- Stops the filler of a small water tank in a toy's tail. Children open and close it by hand, and it must not get lost.
- Datum: the tank's axis, z straight up through the filler, +x along the tank.
- Tank: outside radius 7.5 mm, wall 1 mm, filler hole 4 mm across. Beside it, at x = 4.3, is a 1 mm air hole that must stay open, to let air in as the tank empties.
- Above it lies a barrel-shaped hood, outside radius 9.7 mm on the same axis, 0.7 mm thick. It has a 6.4 mm opening over the filler, from which a slot 2.4 mm wide runs on over the air hole to x = 5.3, and a 2 mm hole at x = 7.6.
- Water at room temperature; no pressure beyond a few millimetres of water.
- 100,000 a year.

A soft stopper seals a plain moulded hole without a thread, so the plug is silicone, pressed in a mould that parts under its head, with a split insert round the tether's button, which is too broad to strip out whole.

The stem is 4.6 mm across in the 4 mm hole, squeezed by about an eighth, and tapers at its end to find the hole. Above it a 6 mm shoulder sits on the tank's outside, so the plug cannot be pushed through. The head, 8 mm across and 1 mm thick, covers the hood's 6.4 mm opening. It is flat and touches the round hood only along its crown, so air still gets to the air hole, which the shoulder clears by 0.8 mm.

A tab 4 mm wide runs 5 mm past the head to the side. The hood curves away beneath it, which leaves room for a fingertip.

A tether 2 mm wide and 0.8 mm thick leads to a button at x = 7.6. The button is 3.5 mm across and holds the 0.7 mm hood in a 0.8 mm groove. Its lip stands out 0.75 mm a side behind the 2 mm hole and bears on a ring of 6.5 mm². Soft silicone gives way there at roughly 1 to 2 MPa, so it takes a tug of 6.5 to 13 N to pull it out. The open plug weighs about 0.2 g, so only a hard pull by hand does that. A 2.5 mm button would snap in from outside, but it bears on only 1.8 mm² and comes out at 2 to 4 N, which does not surely keep the plug on the toy. A button broader than 3.5 mm would gain little, as the tether's own 1.6 mm² tears at about 11 N (7 MPa).

A tail 1.6 mm across and 12 mm long draws the button, wetted with alcohol, through the hole from inside the hood before the tank goes in. Its 2 mm² bear 14 N, more than the button can ask. It is then cut off flush, which leaves 0.2 mm between the button and the tank, and the stem is pressed into the filler once the tank is in. The model shows the plug as moulded, with its tail on.

The model, in FreeCAD:

```python
"""Filler plug."""

import FreeCAD as App
import Part
from FreeCAD import Vector

TAIL_REAR = -111
TANK_R = 7.5
FILLER_Z = -6
FILLER_D = 4
TETHER_Z = -13.6
TETHER_D = 2
PULL_TAB_L = 5
DRAW_TAIL_L = 12
TANK_HOOD = (9.7, 9.7, TAIL_REAR, -94.5)


def turned(profile):
    """A solid of revolution about z through (radius, height) points."""
    points = [Vector(x, 0, z) for x, z in profile]
    face = Part.Face(Part.makePolygon(points + points[:1]))
    return face.revolve(Vector(0, 0, 0), Vector(0, 0, 1), 360)


r, head, anchor, peg = FILLER_D / 2, TANK_HOOD[1], FILLER_Z - TETHER_Z, TETHER_D / 2
plug = turned([(0, TANK_R - 2.2), (r - 0.2, TANK_R - 2.2), (r + 0.3, TANK_R - 1.4), (r + 0.3, TANK_R), (r + 1, TANK_R), (r + 1, head), (r + 2, head), (r + 2, head + 1), (0, head + 1)])

# pull tab, clear of the hood's flank
pull_tab = Part.makeBox(4, r + 2 + PULL_TAB_L, 1, Vector(-2, 0, head))
pull_tab = pull_tab.makeFillet(1.5, [e for e in pull_tab.Edges if e.BoundBox.ZLength > 0.5])

# tether, buttoned into the hood
tether = Part.makeBox(anchor, 2, 0.8, Vector(0, -1, head))
tether_end = Part.makeCylinder((TETHER_D + 2) / 2, 0.8, Vector(anchor, 0, head))

# Button, and the tail that draws it through the hood's hole and is then cut off flush at head - 2
tail_end = head - 2 - DRAW_TAIL_L
button = turned([(0, tail_end), (peg - 0.2, tail_end), (peg - 0.2, head - 2), (peg + 0.75, head - 1.1), (peg + 0.75, head - 0.9), (peg, head - 0.8), (peg, head), (0, head)])
button.translate(Vector(anchor, 0, 0))

result = plug.multiFuse([pull_tab, tether, tether_end, button]).removeSplitter()
Part.show(result)
```
